- One of two upright plates that form the frame of a bench mug press, 174 mm apart inside.
- Datum: x forward, z up from the bench. The lower edge rests on foot plates at z 13.
- Pivot shafts with M6 ends: (5, 52) and (183.5, 32.5).
- Cross rods, M4 screws: (68, 68), (130.9, 19.9), (312.5, 68.5).
- Jaw bars, M4 screws: (252.5, 148.5) and (270, 148.5). Base bars, M5 screws: (32.5, 18) and (256, 18).
- Front cover: M4 countersunk screws at (282.2, 135.3) and (307, 90.6), flush outside.
- A mug up to 90 mm across, centred near (208, 100), enters sideways with its handle up.
- The opposite plate lets a 20 x 4 mm flat bar pass at its lower edge, centred on x 55.5. One outline for both plates is wanted.
- Worst load: 800 N forward at the jaw bars, reacted at the pivots.
- Dry workshop; 2,000 a year, plus as many of the opposite hand.

The plate is a C on its back: the mug passes through the opening, and the jaw load tries to spread it. I cut it from 3 mm S355 by laser, which needs no tooling, and powder coat it.

The opening is 122 mm wide, rounded at the bottom and open at the top for the handle. It leaves 32 mm of plate underneath, the most loaded place: 800 N x 119.5 mm / (3 x 32²/6) = 187 MPa, plus 8 MPa of tension. The horn that holds the jaw bars is about 30 mm wide at its neck.

Holes are clearance size, 6.2 mm for the M6 ends, 5.5 for M5 and 4.5 for M4, since the screws clamp the joints. Only the two cover holes are countersunk, in the outer face, so the hands are told apart by that step alone. The countersinks are 9.4 mm across, so that the screws lie flush: an M4 head is up to 2.7 mm high, and (9.4 - 4)/2 = 2.7 mm. In countersinks of 8.4 mm, 2.7 - (8.4 - 4)/2 = 0.5 mm of it would stand proud. The notch in the lower edge is 21.5 mm wide and 4.6 mm high, which clears the flat bar. Two spare 5 mm holes are also cut.

The model, in CadQuery:

```python
"""Near side plate, drawn flat: x forward, y up from the bench (the brief's z), z = 0 at mid-thickness. outside: 1 for the near plate, -1 for the far one; the cover's screws are sunk in that face."""

from math import atan2, cos, degrees, hypot, radians, sin, tan
import cadquery as cq

CLEAR = {3: 3.4, 4: 4.5, 5: 5.5, 6: 6.2}


def polar(r, angle, centre=(0, 0)):
    return centre[0] + r * cos(radians(angle)), centre[1] + r * sin(radians(angle))


def bearing(a, b):
    return degrees(atan2(b[1] - a[1], b[0] - a[0]))


def carried(point, pivot, turn):
    """Where a point of a plate lies when the plate is turned about its pivot."""
    return polar(hypot(*point), bearing((0, 0), point) + turn, pivot)


PLATE = 3
FOOT_H = 10
BASE_Z = FOOT_H + PLATE
ROD_D = 8
LEVER_PIVOT, ROCKER_PIVOT = (5, 52), (183.5, 32.5)
HORN, HORN_SLOPE, HORN_LIP, NOSE_R = (281, 154), 61, 246.5, 58
THROAT, THROAT_D, THROAT_L = (208, 100), 110, 12
STOP_ROD, FRONT_ROD = (68, 68), (312.5, 68.5)
SPARE_HOLES, SPARE_D = [(51.5, 35), (68.5, 44)], 5
BASE_BAR_X = (32.5, 256)
BASE_BAR_H = 10
FOOT_TONGUE_X = -23
TONGUE_X = BASE_BAR_X[0] - FOOT_TONGUE_X
TONGUE_W = 20
TONGUE_T = 4
COVER_SCREWS, COVER_SCREW_IN, SINK_D = (17, 68), 8, 9.4  # the sinks take an M4 head's full 2.7 height
TILT = 18  # of the rocker, open
BOW = (2, 56.5)
BOW_OUT = 72.5
REST_ROD = polar(BOW_OUT + ROD_D / 2, 241, carried(BOW, ROCKER_PIVOT, TILT))  # the open rocker lies on it
FRAME_RODS = [STOP_ROD, REST_ROD, FRONT_ROD]
FIXED_JAW_AT = (252.5, 148.5)
BACK_BAR_AT = (270, 148.5)


def on_horn(along, inward):
    return carried((along, -inward), HORN, -HORN_SLOPE)


def plate_sketch():
    """A workplane on the plate's lower face."""
    return cq.Workplane("XY", origin=(0, 0, -PLATE / 2))


def round_corner(body, x, y, radius):
    return body.edges("|Z").edges(cq.selectors.NearestToPointSelector((x, y, 0))).fillet(radius)


def outline(*corners):
    """A plate from its corners (x, y, radius)."""
    body = plate_sketch().polyline([c[:2] for c in corners]).close().extrude(PLATE)
    for x, y, radius in corners:
        if radius:
            body = round_corner(body, x, y, radius)
    return body


def side_plate():
    toe = HORN[0] + (HORN[1] - BASE_Z) / tan(radians(HORN_SLOPE))
    body = outline((10, BASE_Z, 10), (toe, BASE_Z, NOSE_R), (*HORN, 8), (HORN_LIP, HORN[1], 1.5), (HORN_LIP, 99, 0), (150, 99, 0),
                   (113, 77.5, 8), (63.5, 77.5, 8), (21, 54.5, 12), (2, 67.5, 12), (-14, 51, 13))
    body = body.cut(plate_sketch().center(*THROAT).slot2D(THROAT_L + THROAT_D, THROAT_D).extrude(PLATE))
    body = round_corner(body, 147, 97, 4)  # the hump
    body = round_corner(body, HORN_LIP, 144, 2)
    body = body.cut(
        plate_sketch().center(TONGUE_X, BASE_Z).rect(TONGUE_W + 1.5, 2 * TONGUE_T + 1.2).extrude(PLATE).edges("|Z").fillet(0.8)
    )
    holes = [(CLEAR[6], [LEVER_PIVOT, ROCKER_PIVOT]), (CLEAR[5], [(x, BASE_Z + BASE_BAR_H / 2) for x in BASE_BAR_X]), (SPARE_D, SPARE_HOLES),
             (CLEAR[4], [*FRAME_RODS, FIXED_JAW_AT, BACK_BAR_AT])]
    for d, places in holes:
        body = body.cut(plate_sketch().pushPoints(places).circle(d / 2).extrude(PLATE))
    return body


outside = 1

outer_face = cq.Plane(origin=(0, 0, outside * PLATE / 2), xDir=(1, 0, 0), normal=(0, 0, outside))
screws = [on_horn(s, COVER_SCREW_IN) for s in COVER_SCREWS]
plate = (
    side_plate()
    .copyWorkplane(cq.Workplane(outer_face))
    .pushPoints([(x, outside * y) for x, y in screws])
    .cskHole(CLEAR[4], SINK_D, 90)
)

result = plate
```
